An air-driven thumb needs its flexible chamber. It lies along a strip that cannot lengthen, with its axis 12 mm from the middle of that strip and 11 mm above its surface. When blown up it must lengthen and curl the thumb through 150°; under vacuum it must pull it straight.

With y from the root, supports 8 mm long with 13.2 mm bores stand centred at y = 4, 24.9, 43.3, 61.7, 82.6 and 106; the last runs on to y = 117. The first gap lies on the hand and hardly bends. The end supports have grooves, 15.1 mm in diameter, at y = 2 to 5.5 and 111.5 to 115. The outer 1.5 mm of each groove is taken by the flange of a plug, whose spigot, 11.7 mm across and 4.5 mm long, enters the chamber.

The chamber is threaded through the bores at assembly. Pressure runs from -60 to +80 kPa, and about 12 N of thrust is wanted at 70 kPa. One per glove, 20,000 a year.

A curl of 150° lengthens the axis by 2.62 x 12 = 31 mm, far more than a plain tube would stretch at 70 kPa. Folds give that length by opening: 19 of them lie in the four bending gaps, so each opens about 1.7 mm.

Crests of 18 mm and roots of 12.5 mm, with a 0.6 mm wall, make a mean area of 169 mm² and 11.8 N. The crests clear the strip by 2 mm.

Silicone of 80 Shore A folds flat to pass the bores. I compression mould it in one piece, 110 mm long, on a ribbed core. The bore stretches 49% as it comes off, so the crests are blunt and the roots rounded.

The necks are 13.5 mm with 1.1 mm walls, gripped by the supports and squeezed 0.35 mm a side over the spigots. A bead of 15.1 x 2 mm at each end fills the rest of its groove and takes the pull.

CAD program (FreeCAD, mm):

```python
"""Thumb bellows."""

import math
import FreeCAD as App
import Part
from FreeCAD import Vector

DIGITS = {  # root x, root y, heading, outward roll, short gaps, summed flexion
    "thumb": (-47.5, 26.5, 32, -45, 2, 150),
    "index": (-20, 44, 6, 0, 4, 200),
    "middle": (-1, 63, -3, 0, 4, 200),
    "ring": (19.5, 52, -10.5, 0, 4, 200),
    "little": (42, 44.5, -20, 8, 3, 180),
}
CREST_D, ROOT_D, NECK_D = 18, 12.5, 13.5
FOLD_PITCH, FOLD_CLEAR = 2.5, 0.2
CREST_R, ROOT_R = 0.85, 0.25  # blunt crests of even wall, which flex and strip off their core
BELLOWS_WALL, NECK_WALL = 0.6, 1.1
RIM_D, RIM_L = 15.1, 2  # the bead at each end of a bellows, and its groove in the cap
FLANGE_T = 1.5
RING_L = 8
NECK_L = RING_L / 2
TIP_L = 15
ROOT_L = 18
CAP_WALL = 2


def folds(digit):
    return [5, *[4] * DIGITS[digit][4], 5, 6]


def gap(count):
    return count * FOLD_PITCH + 2 * FOLD_CLEAR


def span(count):
    return gap(count) + 2 * NECK_L


def root_length(digit):
    return RING_L if DIGITS[digit][3] else ROOT_L


def stations(digit):
    """The middles of the rings, along the digit."""
    first = root_length(digit) - NECK_L
    return [first + sum(map(span, folds(digit)[:k])) for k in range(len(folds(digit)) + 1)]


def tip_end(digit):
    return stations(digit)[-1] - NECK_L + TIP_L


def fold_turn(middle, y, size, flank):
    """One side of a fold's turn. The hollow side is stretched as the fold opens, and is round; the other has a land between two bevels."""
    if abs(size) < BELLOWS_WALL:
        return [(middle + size / math.sin(flank), y, abs(size))]
    bevel = (math.pi / 2 - flank) / 4
    return [(middle + size * math.cos(k * bevel) / math.cos(bevel), y + abs(size) * math.sin(k * bevel) / math.cos(bevel), 0) for k in (-3, -1, 1, 3)]


def fold_corners(count, start, neck, inset):
    """A group of folds between two necks of that radius, inset under the skin, as corners (radius, station, rounding)."""
    crest, root, half = CREST_D / 2 - CREST_R, ROOT_D / 2 + ROOT_R, FOLD_PITCH / 2
    flank = math.atan2(half, crest - root) - math.asin((CREST_R + ROOT_R) / math.hypot(half, crest - root))
    apex = crest + (CREST_R - inset) / math.sin(flank)
    crests, foot = [start + FOLD_CLEAR + (k + 0.5) * FOLD_PITCH for k in range(count)], (apex - neck) * math.tan(flank)
    blend = 0 if inset else ROOT_R
    corners = [(neck, crests[0] - foot, blend), *fold_turn(crest, crests[0], CREST_R - inset, flank)]
    for y in crests[1:]:
        corners += fold_turn(root, y - half, -ROOT_R - inset, flank) + fold_turn(crest, y, CREST_R - inset, flank)
    return corners + [(neck, crests[-1] + foot, blend)]


def rounded_turning(corners):
    """A body of revolution about Y from (radius, station, rounding) corners."""
    points = [Vector(radius, y, 0) for radius, y, _ in corners]
    edges, last = [], points[0]
    for k in range(1, len(points) - 1):
        corner, rounding = points[k], corners[k][2]
        if rounding:
            back = (points[k - 1] - corner).normalize()
            ahead = (points[k + 1] - corner).normalize()
            half = back.getAngle(ahead) / 2
            reach = rounding / math.tan(half)
            start, end = corner + back * reach, corner + ahead * reach
            middle = corner + (back + ahead).normalize() * (rounding / math.sin(half) - rounding)
            edges += [Part.makeLine(last, start), Part.Arc(start, middle, end).toShape()]
            last = end
        else:
            edges.append(Part.makeLine(last, corner))
            last = corner
    for point in (points[-1], Vector(0, points[-1].y, 0), Vector(0, points[0].y, 0), points[0]):
        edges.append(Part.makeLine(last, point))
        last = point
    return Part.Face(Part.Wire(edges)).revolve(Vector(0, 0, 0), Vector(0, 1, 0), 360)


def cuff_ends(digit):
    """A bellows ends on the flanges of its nipple and its tip plug."""
    return CAP_WALL + FLANGE_T, tip_end(digit) - CAP_WALL - FLANGE_T


def bellows_form(digit, neck, inset=0, run_on=0):
    """Folds and necks, so far under the skin, running on past both cuffs."""
    back, front = cuff_ends(digit)
    groups = [fold_corners(count, y + NECK_L, neck, inset) for count, y in zip(folds(digit), stations(digit))]
    return rounded_turning([(neck, back - run_on, 0), *sum(groups, []), (neck, front + run_on, 0)])


def bellows_skin(digit):
    back, front = cuff_ends(digit)
    beads = [
        Part.makeCylinder(RIM_D / 2, RIM_L, Vector(0, back, 0), Vector(0, 1, 0)),
        Part.makeCylinder(RIM_D / 2, RIM_L, Vector(0, front - RIM_L, 0), Vector(0, 1, 0)),
    ]
    return bellows_form(digit, NECK_D / 2).multiFuse(beads).removeSplitter()


def bellows_core(digit, run_on):
    return bellows_form(digit, NECK_D / 2 - NECK_WALL, BELLOWS_WALL, run_on)


digit = "thumb"

result = bellows_skin(digit).cut(bellows_core(digit, 1))
Part.show(result)
```
